A mast-top housing, 20 a year, carries a survey boat's 0.83 kg lidar and keeps an inertial unit dry beneath it. Measure from the lidar's axis and underside. The lidar is 103 mm across, with a 1/4-20 centre thread and two 4 mm dowels 88.9 mm apart, set at 45 degrees to the bracket's arms. Those arms have inner faces 100 mm apart; each brings four M4 screws, 7 mm either side of the middle, 9 and 23 mm down. The unit, 48 × 44 × 20 mm, sits 6 mm off centre on a cover that closes the housing from below. A 30 mm wide connector plate at the back has a socket 32 mm down, a lead 11 mm down, and two M3 screws 20 mm apart, 20 mm down. An aerial socket (1/4-36), with a flat flange 11 mm across, enters 21 mm down, 38 degrees round from the back toward port. The mast's arm lies 79 mm below the lidar. Rain comes from all sides.

The lidar's round base suggests a turned pot of the same 103 mm diameter, in 6061-T6. The unit's rounded corner reaches 35 mm from the axis, so the bore is 74 mm. A height of 43 mm leaves 37 mm inside for the unit and its leads, under a 6 mm top.

Water gets in along screws, so every thread is blind except the aerial's, whose socket has its own seal. An O-ring recess surrounds the lidar's centre screw. The open end has an O-ring groove 2.7 mm wide and 1.55 mm deep, inside a circle of six M3 threads, so the cover's screws stay outside the seal.

Three flats are milled on the turned wall. The two at 50 mm from the axis seat the bracket's arms, over metal 13 mm thick that takes the M4 threads. The back one, at 48 mm, is 37 mm wide and gives the connector plate's gasket a flat face.

The aerial's socket sits on a spot face, 12 mm across and 0.4 mm deep. On the plain round wall its flange would touch along a line only, and at the sides its 1 mm O-ring would be squeezed by 0.15 mm instead of 0.28 mm, too little to trust in rain. The wall falls away by 0.35 mm at the spot face's sides, so 0.4 mm leaves a full flat under the flange.

The part in build123d (millimetres):

```python
"""Sensor pot. Every thread is blind, but for the aerial's sealed socket.
z points up from the open lower end, so the lidar's underside is at z = 43; the back lies toward -y."""

import math
from build123d import *

BOLT_SEAL = (10, 1.5)
LIDAR_D = 103
DOWEL_PCD = 88.9
POT_H = 43
POT_BORE = 74
POT_TOP = 6
POT_FLAT = 50
POT_BACK = 48
POT_SCREW_PCD, POT_SCREW_ANGLES, COAX_ANGLE, COAX_Z = 90, range(0, 360, 60), 232, 22
POT_SEAL = (78, 2)
POT_GROOVE = (2.7, 1.55)
YOKE_Z = 13
YOKE_ROWS = (7, 21)
YOKE_SCREWS = [(y, z) for y in (-7, 7) for z in YOKE_ROWS]
BLOCK_PLUG_Z = 11
BLOCK_LEAD_Z = 32
BLOCK_SCREW = (10, 23)
DOWEL_DEEP = 4
POT_WAYS = [(12.5, BLOCK_PLUG_Z), (7, BLOCK_LEAD_Z)]
SMA_D = 6.35
SMA_SPOT = (12, 0.4)  # the spot face's diameter and depth
RUBBER_SQUEEZED = 0.8
TAPS = {"Transducer pad": 10, "Tray boss": 13, "Yoke screw": 9.2, "Block screw": 7.5,
        "Board stay": 20, "Board strap": 15, "Strap pad": 13, "Post head": 16, "Mast plug": 17, "Upright screw": 10, "Top arm screw": 10, "Lid screw": 7, "Data box": 12, "Clamp web": 12,
        "Pivot screw": 15, "Plate screw": 8, "Cover screw": 11.5, "Sensor screw": 6, "Tie bolt": 18, "Brush screw": 7, "Safety screw": 14.5}
PITCH = {3: 0.5, 4: 0.7, 5: 0.8, 6: 1, 8: 1.25, 10: 1.5}
CLEAR = {3: 3.4, 4: 4.5, 5: 5.5, 6: 6.6, 8: 9}
X, Y, Z = Vector(1, 0, 0), Vector(0, 1, 0), Vector(0, 0, 1)
SIDES = (1, -1)  # starboard, port
UP = (Align.CENTER, Align.CENTER, Align.MIN)
CUT = Mode.SUBTRACT


def sin(angle):
    return math.sin(math.radians(angle))


def cos(angle):
    return math.cos(math.radians(angle))


def polar(r, angle, z=0):
    return Vector(r * cos(angle), r * sin(angle), z)


def outline(points):
    """A face through corners (u, v), or (u, v, radius) where the corner is rounded."""
    corners, turns, edges = [Vector(*p[:2]) for p in points], [], []
    for k, (here, point) in enumerate(zip(corners, points)):
        back, on = (corners[k - 1] - here).normalized(), (corners[(k + 1) % len(points)] - here).normalized()
        r, half = point[2] if len(point) > 2 else 0, back.get_angle(on) / 2
        cut = r * cos(half) / sin(half)
        turns.append((here + back * cut, here + (back + on).normalized() * (r / sin(half) - r), here + on * cut) if r else (here,))
    for turn, following in zip(turns, turns[1:] + turns[:1]):
        if len(turn) == 3:
            edges.append(Edge.make_three_point_arc(*turn))
        if (following[0] - turn[-1]).length > 1e-4:
            edges.append(Edge.make_line(turn[-1], following[0]))
    return Face(Wire(edges))


def frame_of(x0, x1, y0, y1, r=0):
    return [(x0, y0, r), (x1, y0, r), (x1, y1, r), (x0, y1, r)]


def prism(points, start, end, plane=Plane.XY, mode=Mode.ADD):
    prisms([(points, start)], end - start, plane, mode)


def prisms(sketches, length, plane=Plane.XY, mode=Mode.ADD):
    """Extrudes several (corners, start) sketches as one feature."""
    extrude([plane.offset(start) * outline(points) for points, start in sketches], amount=length, dir=plane.z_dir, mode=mode)


def turned(profile, mode=Mode.ADD):
    """Revolves (radius, z) corners about z."""
    revolve(Plane.XZ * outline(profile), Axis.Z, mode=mode)


def ring(bore, d, z0, z1, edge=0):
    """The profile of a ring or disc, with its outer edges chamfered."""
    rim = [(d / 2 - edge, z0), (d / 2, z0 + edge), (d / 2, z1 - edge), (d / 2 - edge, z1)] if edge else [(d / 2, z0), (d / 2, z1)]
    return [(bore / 2, z0), *rim, (bore / 2, z1)]


def pin(d, start, way, length, mode=Mode.ADD):
    with Locations(Plane(start, z_dir=way)):
        Cylinder(d / 2, length, align=UP, mode=mode)


def hole(d, start, way, depth):
    pin(d, start, way, depth, CUT)


def pilot_depth(d, depth):
    return depth + 2.5 * PITCH[d]


def tapped(d, start, way, depth):
    """A blind metric thread, and the drilled hole under it."""
    hole(d, start, way, depth)
    hole(d - PITCH[d], start, way, pilot_depth(d, depth))


def seal_recess(start, way):  # for an O-ring round a screw
    hole(BOLT_SEAL[0] + 2 * BOLT_SEAL[1], start, way, RUBBER_SQUEEZED * BOLT_SEAL[1])


wall = (LIDAR_D - POT_BORE) / 2 + 2
with BuildPart() as part:
    turned([(POT_BORE / 2, 0), (LIDAR_D / 2, 0), (LIDAR_D / 2, POT_H), (CLEAR[6] / 2, POT_H), (CLEAR[6] / 2, POT_H - POT_TOP), (POT_BORE / 2, POT_H - POT_TOP)])
    for side in SIDES:
        prism(frame_of(side * POT_FLAT, side * 60, -30, 30), 0, POT_H, mode=CUT)
        for y, z in YOKE_SCREWS:
            tapped(4, (side * POT_FLAT, y, YOKE_Z + z), X * -side, TAPS["Yoke screw"])
        tapped(3, (side * BLOCK_SCREW[0], -POT_BACK, BLOCK_SCREW[1]), Y, TAPS["Block screw"])
        hole(4, polar(side * DOWEL_PCD / 2, 45, POT_H), -Z, DOWEL_DEEP)
    prism(frame_of(-30, 30, -60, -POT_BACK), 0, POT_H, mode=CUT)
    for d, z in POT_WAYS:
        hole(d, (0, -POT_BACK, z), Y, wall)
    # A flat for the aerial socket's flange and O-ring; the cut starts 1 mm outside the wall
    hole(SMA_SPOT[0], polar(LIDAR_D / 2 + 1, COAX_ANGLE, COAX_Z), -polar(1, COAX_ANGLE), SMA_SPOT[1] + 1)
    hole(SMA_D, polar(LIDAR_D / 2, COAX_ANGLE, COAX_Z), -polar(1, COAX_ANGLE), wall)
    for angle in POT_SCREW_ANGLES:
        tapped(3, polar(POT_SCREW_PCD / 2, angle), Z, TAPS["Lid screw"])
    turned(ring(sum(POT_SEAL) - POT_GROOVE[0], sum(POT_SEAL) + POT_GROOVE[0], 0, POT_GROOVE[1]), CUT)
    seal_recess(Z * POT_H, -Z)

result = part.part
```
